- Lid of an electrical box at the top of a cabinet; it also has to shut the box's open right side.
- Datum: X from the box's left edge, Y from its front, Z up from its underside. The box is 341 wide, 240 deep and 146 high.
- Front and rear walls end in inward lips 21 mm wide, with M4 threads at X 20 and 321, Y 13.5 and 226.5.
- On the left stands a second box, 1 mm away, with its own lid.
- The cabinet's hood leaves room on the right up to X 350. Its ribs bring up to 300 N: along Y at X 9.5 and 210.5, across at Y 67 and 170.
- Mains voltage and a warm transformer inside: air must get in and out on the right, a finger must not.
- 1,500 a year; as light as is sensible, since it sits high.

One sheet does both jobs: a flat top and a skirt folded down on the right. On the left the neighbouring box leaves no room for a skirt, and none is needed.

The ribs along Y cross both lips, so there the lid is only squeezed. Under the cross ribs the sheet gives and leaves the load to the lips. So 1 mm should do, which a load test has to confirm. In aluminium it weighs about 0.3 kg; in steel it would be 0.9.

The skirt hangs 1 mm clear of the box's edge and ends 4 mm above its underside, so the lid drops on without catching. Two rows of 13 slots, each 4 × 45 mm, let cool air in below and warm air out above, and stop a finger.

Four 4.5 mm holes meet the threads in the lips. The blank is cut by laser, slots and holes together, folded once and powder coated, with the seats of the four screws masked. Their bare metal bonds the lid to the earthed box, so that a loose mains wire cannot leave it live.

The part in build123d (millimetres):

```python
"""Control lid. The outside of its top is on z = 0, 147 above the box's underside; the box's left edge is on x = -110, its front on y = 20."""

from build123d import *

X, Y, Z = Vector(1, 0, 0), Vector(0, 1, 0), Vector(0, 0, 1)
ON = (Align.CENTER, Align.CENTER, Align.MIN)
CLEAR = {3: 3.4, 4: 4.5, 5: 5.5, 6: 6.6, 8: 9, 10: 11}  # clearance holes
THIN = 1
BOX_H = 146
BOX_REAR = 260
LIP_SCREW = 13.5
CONTROL_BOX = (-110, 231, 20)
BOX_VENT = (4, 45, 14)
VENT_ROWS = (40, 105)


def along(point, way=Z, across=None):
    """A place whose z axis points along way; on upright faces its y axis points up."""
    way = Vector(way)
    return Location(Plane(Vector(point), across or (X if abs(way.Z) > 0.999 else Z.cross(way)), way))


def block(x0, x1, y0, y1, z0, z1, mode=Mode.ADD):
    with Locations(((x0 + x1) / 2, (y0 + y1) / 2, (z0 + z1) / 2)):
        Box(abs(x1 - x0), abs(y1 - y0), abs(z1 - z0), mode=mode)


def boss(points, way, d, length, mode=Mode.ADD):
    with Locations(*[along(point, way) for point in points]):
        Cylinder(d / 2, length, align=ON, mode=mode)


def drill(points, way, d, depth):
    boss(points, way, d, depth, Mode.SUBTRACT)


def pad(plane, places, size, amount, radius=0, mode=Mode.ADD):
    """Rectangles on a plane, extruded along its normal."""
    with BuildSketch(plane) as sketch:
        with Locations(*places):
            RectangleRounded(*size, radius) if radius else Rectangle(*size)
    extrude(sketch.sketch, amount, mode=mode)


def window(plane, places, size, amount, radius=0):
    pad(plane, places, size, amount, radius, Mode.SUBTRACT)


def row(middle, pitch, count):
    return [middle + (k - (count - 1) / 2) * pitch for k in range(count)]


def strip(points, t, plane):
    """The section of a bent strip about its middle line; the inside radius is one thickness."""
    with BuildSketch(plane) as section:
        with BuildLine():
            middle = FilletPolyline(*points, radius=1.5 * t)
        trace(middle.edges(), line_width=t)
    return section.sketch


def pan(x0, x1, y0, y1, t, left=0, right=0, front=0, back=0, lip=0):
    """Sheet on z = 0 with flanges folded up to these outside heights, corners open; lip turns each flange inward again, or outward if negative."""
    xa, xb, ya, yb = x0 + 2 * t * bool(left), x1 - 2 * t * bool(right), y0 + 2 * t * bool(front), y1 - 2 * t * bool(back)
    with BuildPart() as sheet:
        block(xa, xb, ya, yb, 0, t)
        for height, edge, inward, plane, way in ((left, x0, 1, Plane.XZ.offset(-ya), Y * (yb - ya)), (right, x1, -1, Plane.XZ.offset(-ya), Y * (yb - ya)),
                                                 (front, y0, 1, Plane.YZ.offset(xa), X * (xb - xa)), (back, y1, -1, Plane.YZ.offset(xa), X * (xb - xa))):
            if height:
                top = [(t / 2, height - t / 2), (lip, height - t / 2)] if lip else [(t / 2, height)]
                line = [(edge + inward * u, z) for u, z in [(3 * t, t / 2), (t / 2, t / 2), *top]]
                extrude(strip(line, t, plane), way.length, dir=way.normalized())
    return sheet.part


def lid_screws(box):
    return [(x, y) for x in (box[0] + 20, box[1] - 20) for y in (box[2] + LIP_SCREW, BOX_REAR - LIP_SCREW)]


def box_vents(plane, y0, y1, way):
    """Slots in a box's side, above (1) or below (-1) the plane's origin, too narrow for a finger."""
    wide, high, pitch = BOX_VENT
    window(plane, [(y, way * z) for z in VENT_ROWS for y in row((y0 + y1) / 2, pitch, (y1 - y0) // (pitch + wide))], (wide, high), THIN, wide / 2 - 0.1)


box = CONTROL_BOX
toward = -1

x0, x1, y0 = box
with BuildPart() as part:
    add(mirror(pan(x0 - 2 * THIN * (toward > 0), x1 + 2 * THIN * (toward < 0), y0, BOX_REAR, THIN, (BOX_H - 3) * (toward > 0), (BOX_H - 3) * (toward < 0)), Plane.XY, mode=Mode.PRIVATE))
    drill(lid_screws(box), -Z, CLEAR[4], THIN)
    skirt = Plane.YZ.offset(x0 - 2 * THIN if toward > 0 else x1 + THIN)
    box_vents(skirt, y0, BOX_REAR, -1)

result = part.part
```
